This is the foot of a 2.4 kg talking robot head for lab benches. It carries the neck and houses the electrics. Datum: bench level under the neck pivot, x across, y to the rear, z up.

- Two upright metal plates, inner faces at y = ±12, are clamped to it by M4 screws at x = ±28.5, z = 11.5, through metal tubes 7.5 mm round and 23.9 long.
- Between the plates lie two actuators, 54 mm round, axes at x = ±29.5, z = 45, and a 7.5 mm spacer at x = 0, z = 26.
- Two rubber buffers, 15 mm round and 15 high, with M4 studs: x = ±16, y = -26.5, tops at z = 27, 100 N each.
- It houses a 24 V inlet, two data sockets, three panel fuses 28 mm deep, a stop button, a relay (23 x 26 x 15.5) and a terminal strip (45 x 16 x 14).
- Two cable grommets for 12 mm holes in 2 mm panels.
- M5 screws to the bench; at most 150 x 250 mm.
- 50 a year, no tooling.

Plate, cradle, buffer seats and electrics box are one piece in sintered PA12, which needs no tool for 50 a year.

The plate is 116 x 194 x 6 mm. The cradle between the metal plates is 23.2 mm thick in a 24 mm gap. So the M4 screws clamp metal on the pressed-in tubes, and the nylon can't creep under them. The tubes' seats are reamed to 7.47 mm. The cradle's hollows are 54.8 mm across and leave 0.4 mm round the actuators, and a cut in the middle clears the spacer.

Two 15 mm pillars end at z = 12, which puts the buffers' tops at 27. Their bores take brass inserts for the studs.

The box is 112 x 82 mm and 32 high, with 2.5 mm walls and a 4 mm top. It is open below, so it is wired with the foot turned over. Pads under the top give the relay's and strip's screws 8 mm of nylon. Pockets behind the grommets thin the walls to 2 mm.

The part in CadQuery (millimetres):

```python
"""Base."""

import cadquery as cq

CRANK_Z = 45
CRANK_X = 29.5
BALL_Y = -26.5
DRIVE_D = 54
PLATE_Y = 12
SPACER_D, SPACER_Z = 7.5, (CRANK_Z - 19, CRANK_Z + 25, CRANK_Z + 68)
FOOT_BOLT = (28.5, 11.5)
BASE_X, BASE_Y, BASE_T, BASE_HOLES = 58, (-68, 126), 6, (50, -60, 38)
CRADLE_X, CRADLE_TOP = 56, CRANK_Z - 13
CRADLE_Y = PLATE_Y - 0.4
SLEEVE_SEAT = SPACER_D - 0.03
BOX_X, BOX_Y, BOX_R, BOX_WALL, BOX_LID, BOX_PAD, PANEL_Z = 56, 44, 6, 2.5, 4, 4, 16
INLET_Y, VIDEO_X, FUSE_X, CAN_Y, STOP_AT = 103, 1, {"main": 23, "head": -21, "neck": -42}, 58, (-24, 59)
INLET_BODY = (18.4, 11, 8)
INLET_SCREWS = 25
RELAY_AT, RELAY, RELAY_TAB = (-2, 66), (23, 26, 15.5), (5, 2)  # its screw; its case; its tab: half length, thickness
STRIP_AT, STRIP, STRIP_SCREWS = (26.5, 80), (45, 16, 14), 13.5
GROMMET_X, GROMMET_Y = 31, 57
RUBBER_GROMMET_HOLE = 12  # hole in the panel
RUBBER_GROMMET_T = 2  # panel thickness
RUBBER_GROMMET_OD = 16  # flange diameter
BUFFER = (15, 15)
BUFFER_X = 16
BUFFER_TOP = 27
BUFFER_INSERT = (5, 8)
PILOT_29 = 2.3
X, Y, Z = cq.Vector(1, 0, 0), cq.Vector(0, 1, 0), cq.Vector(0, 0, 1)


def peg(start, way, length, d):
    """A round boss, or a flat-bottomed hole."""
    return cq.Workplane(cq.Plane(origin=start, normal=way)).circle(d / 2).extrude(length)


def bore(start, way, length, d, lead=0.3):
    """A hole with a lead-in at its mouth."""
    cone = cq.Solid.makeCone(d / 2 + lead, d / 2, lead, cq.Vector(*start), way)
    return peg(start, way, length, d).union(cq.Workplane(obj=cone))


def box_screws():
    """The mouths of the pilot holes for inlet, relay and terminal strip."""
    return {
        "inlet": [(BOX_X, INLET_Y + side * INLET_SCREWS / 2, PANEL_Z) for side in (-1, 1)],
        "relay": [(*RELAY_AT, ceiling)],
        "strip": [(STRIP_AT[0] + side * STRIP_SCREWS, STRIP_AT[1], ceiling) for side in (-1, 1)],
    }


ceiling, seat = CRADLE_TOP - BOX_LID - BOX_PAD, BUFFER_TOP - BUFFER[1]

base = (
    cq.Workplane("XY", origin=(0, sum(BASE_Y) / 2, 0))
    .rect(2 * BASE_X, BASE_Y[1] - BASE_Y[0])
    .extrude(BASE_T)
    .edges("|Z")
    .fillet(8)
    .faces(">Z")
    .edges()
    .chamfer(1)
)

# cradle under the actuators
drives = (
    cq.Workplane("XZ", origin=(0, PLATE_Y, 0))
    .pushPoints([(-CRANK_X, CRANK_Z), (CRANK_X, CRANK_Z)])
    .circle(DRIVE_D / 2 + 0.4)
    .extrude(2 * PLATE_Y)
)
notch = cq.Workplane("XY", origin=(0, 0, CRADLE_TOP)).box(
    CRANK_X, 2 * PLATE_Y, 2 * (CRADLE_TOP - SPACER_Z[0] + 5)
)
cradle = (
    cq.Workplane("XY")
    .box(2 * CRADLE_X, 2 * CRADLE_Y, CRADLE_TOP, centered=(True, True, False))
    .edges("|Y")
    .fillet(2)
    .cut(drives)
    .cut(notch)
)
base = (
    base.union(cradle)
    .faces("|Y")
    .filter(lambda face: abs(face.Center().y) < PLATE_Y)
    .edges()
    .filter(lambda edge: edge.Center().z > BASE_T + 1)
    .chamfer(0.6)
)

for side in (-1, 1):
    base = base.cut(bore((side * FOOT_BOLT[0], -CRADLE_Y, FOOT_BOLT[1]), Y, 2 * CRADLE_Y, SLEEVE_SEAT))
    base = base.union(peg((side * BUFFER_X, BALL_Y, 0), Z, seat, BUFFER[0]))  # seats of the buffers
    base = base.cut(peg((side * BUFFER_X, BALL_Y, seat), -Z, seat, BUFFER_INSERT[0]))

# box for sockets, fuses, relay, terminals and stop button
outside, inside = [
    cq.Workplane("XY", origin=(0, (BOX_Y + BASE_Y[1]) / 2, 0))
    .rect(2 * (BOX_X - wall), BASE_Y[1] - BOX_Y - 2 * wall)
    .extrude(high)
    .edges("|Z")
    .fillet(BOX_R - wall)
    for wall, high in ((0, CRADLE_TOP), (BOX_WALL, CRADLE_TOP - BOX_LID))
]
base = base.union(outside).cut(inside)

strip_pad = cq.Workplane("XY", origin=(*STRIP_AT, ceiling)).box(
    *STRIP[:2], BOX_PAD, centered=(True, True, False)
)
relay_pad = cq.Workplane("XY", origin=(RELAY_AT[0], RELAY_AT[1] + RELAY[0] / 2, ceiling)).box(
    2 * RELAY_TAB[1], RELAY[0] + 2 * RELAY_TAB[0], BOX_PAD, centered=(True, True, False)
) if RELAY_TAB[0] == RELAY_TAB[1] else cq.Workplane(
    "XY", origin=(RELAY_AT[0], RELAY_AT[1] + RELAY[0] / 2, ceiling)
).box(2 * RELAY_TAB[0], RELAY[0] + 2 * RELAY_TAB[0], BOX_PAD, centered=(True, True, False))
base = base.union(strip_pad).union(relay_pad)

for place in box_screws()["inlet"]:
    base = base.union(peg(place, -X, 7, 6))
base = base.cut(
    cq.Workplane("XY", origin=(BOX_X, INLET_Y, PANEL_Z)).box(
        2 * INLET_BODY[2], INLET_BODY[0] + 0.4, INLET_BODY[1] + 0.4
    )
)
for name, places in box_screws().items():
    for place in places:
        base = base.cut(peg(place, -X if name == "inlet" else Z, BOX_LID + BOX_PAD, PILOT_29))

for x, d in ((VIDEO_X, 16.2), *((x, 12.2) for x in FUSE_X.values())):
    base = base.cut(bore((x, BASE_Y[1], PANEL_Z), -Y, BOX_WALL, d))
base = base.cut(bore((-BOX_X, CAN_Y, PANEL_Z), X, BOX_WALL, 12.2))
base = base.cut(bore((*STOP_AT, CRADLE_TOP), -Z, BOX_LID, 16.2))

# ways for the leads
for place, way in (((BOX_X, GROMMET_Y, PANEL_Z), -X), ((GROMMET_X, GROMMET_Y, CRADLE_TOP), -Z)):
    behind = (cq.Vector(*place) + way * RUBBER_GROMMET_T).toTuple()
    base = base.cut(peg(place, way, RUBBER_GROMMET_T, RUBBER_GROMMET_HOLE))
    base = base.cut(peg(behind, way, BOX_LID, RUBBER_GROMMET_OD + 2))

for side in (-1, 1):
    for y in BASE_HOLES[1:]:
        base = base.cut(peg((side * BASE_HOLES[0], y, BASE_T), -Z, BASE_T, 5.5))  # M5 to the bench

result = base
```
